A small module at the rear of a liquid handler holds the valve that injects samples. Design the frame inside its cover.

Datum: the module's centre on the deck, x to the front.

- Valve: body 56 mm square, 90 mm deep, 0.8 kg, mounted behind a front panel at about x 80. Axis at y 44, z 40; a 28 mm boss comes through; M4 threads 22 mm above and below.
- Two 5 mm lamps at y -63 and -44, z 67, facing front.
- Cover, lowered from above before the module goes under the beam: inner faces at y ±93, z 98 and, at the back, x -80.5, where its 2 mm wall ends at z 2.3; four M4 screws from the sides at x ±67.5, z 14.
- Deck: M4 threads at x -89.5, y ±75.
- A beam hangs overhead from x -67 to 38, 140 mm up. A tray starts at x 99.

Solvent may drip here. 300 a year.

The deck's threads lie behind the beam, where a screwdriver can reach straight down. So the floor runs on at the back as a 14 mm lip, and two screws from above hold the module down there, 22 mm clear of the beam.

The rest is one sheet of 2 mm steel, laser-cut and bent up on three sides, then powder-coated. The front panel stands 97.7 mm high and 185.4 mm wide, which leaves 0.3 mm to the cover at the top and each side for the coating. It has a 30 mm hole for the valve's boss, two screw holes and two 5.4 mm lamp holes. The coating, 0.06 to 0.1 mm on each face, closes the lamp holes to between 5.2 and 5.28 mm, which lets the 5 mm lamps in; holes cut at 5.1 mm would close to between 4.9 and 4.98 mm, too tight.

The sides rise only 22 mm. That is enough for the self-clinching nuts that take the cover's screws at z 14, and it leaves the valve and its wiring open to reach when the cover is off.

All bends share one 2 mm inside radius, and the side flanges stop 2 mm short of the front panel, so the corners stay open and nothing needs welding.

CAD program (FreeCAD, mm):

```python
"""Injector chassis. Its floor runs on at the back as a lip, which is screwed down from above."""

import FreeCAD as App
import Part
from FreeCAD import Vector
import math

X, Y, Z = Vector(1, 0, 0), Vector(0, 1, 0), Vector(0, 0, 1)
BOTH = (-1, 1)
CLEAR = {3: 3.4, 3.5: 3.9, 4: 4.5, 5: 5.5, 6: 6.6}
CLINCH_HOLE = 5.4  # self-clinching nut M4
SHEET = 2
COAT_GAP = 0.3
INJECTOR_D, INJECTOR_W, INJECTOR_H, INJECTOR_LIP, INJECTOR_VALVE = 165, 190, 100, 14, (44, 40)
INJECTION_VALVE = Vector(INJECTOR_D / 2 - SHEET, *INJECTOR_VALVE)
INJECTOR_LAMPS = [Vector(INJECTOR_D / 2 - SHEET, y, 67) for y in (-63, -44)]


def hole(d, place, way):
    """A cutter through the sheet that has place on one of its faces."""
    return Part.makeCylinder(d / 2, 4 * SHEET, place - way * (2 * SHEET), way)


def flange(corner, out, up, width, leg, t=SHEET, wing=0):
    """A right-angled bend of inside radius t and its leg; corner is the middle of the outer mould line."""
    along = out.cross(up)

    def at(x, y, z):
        return corner + out * x + up * y + along * z

    def on_bend(r, angle):
        a = math.radians(angle)
        return at(-2 * t + r * math.cos(a), 2 * t + r * math.sin(a), -width / 2)

    outer = [on_bend(2 * t, a) for a in (-90, -45, 0)]
    inner = [on_bend(t, a) for a in (0, -45, -90)]
    profile = Part.Wire([
        Part.Arc(*outer).toShape(),
        Part.makeLine(outer[-1], inner[0]),
        Part.Arc(*inner).toShape(),
        Part.makeLine(inner[-1], outer[0]),
    ])
    bend = Part.Face(profile).extrude(along * width)

    end = -width / 2 - wing
    corners = [at(x, y, end) for x, y in ((-t, 2 * t), (0, 2 * t), (0, leg), (-t, leg), (-t, 2 * t))]
    plate = Part.Face(Part.makePolygon(corners)).extrude(along * (width + 2 * wing))
    return bend.fuse(plate)


w = INJECTOR_W - 2 * SHEET
top = INJECTOR_H - SHEET - COAT_GAP

floor = Part.makeBox(INJECTOR_D + INJECTOR_LIP - 2 * SHEET, w - 4 * SHEET, SHEET,
                     Vector(-INJECTOR_D / 2 - INJECTOR_LIP, -w / 2 + 2 * SHEET, 0))
flanges = [flange(Vector(INJECTOR_D / 2, 0, 0), X, Z, w - 4 * SHEET, top, wing=2 * SHEET - COAT_GAP)]
for s in BOTH:
    flanges.append(flange(Vector(0, s * w / 2, 0), Y * s, Z, INJECTOR_D - 4 * SHEET, 22))
part = floor.multiFuse(flanges).removeSplitter()

corner_edges = [e for e in part.Edges
                if abs(e.CenterOfMass.z - top) < 0.01 and abs(e.Length - SHEET) < 0.01]
part = part.makeFillet(2.5, corner_edges)

holes = [hole(30, INJECTION_VALVE, X)]
holes += [hole(5.4, p, X) for p in INJECTOR_LAMPS]  # the coating closes them by up to 0.2 mm
# Injector cover screw
holes += [hole(CLINCH_HOLE, Vector(x, s * w / 2, 14), Y) for s in BOTH for x in (-67.5, 67.5)]
# Injection valve screw
holes += [hole(CLEAR[4], INJECTION_VALVE + Z * dz, X) for dz in (-22, 22)]
# Injector screw
holes += [hole(CLEAR[4], Vector(-(INJECTOR_D + INJECTOR_LIP) / 2, y, 0), Z) for y in (-75, 75)]

result = part.cut(holes)
Part.show(result)
```
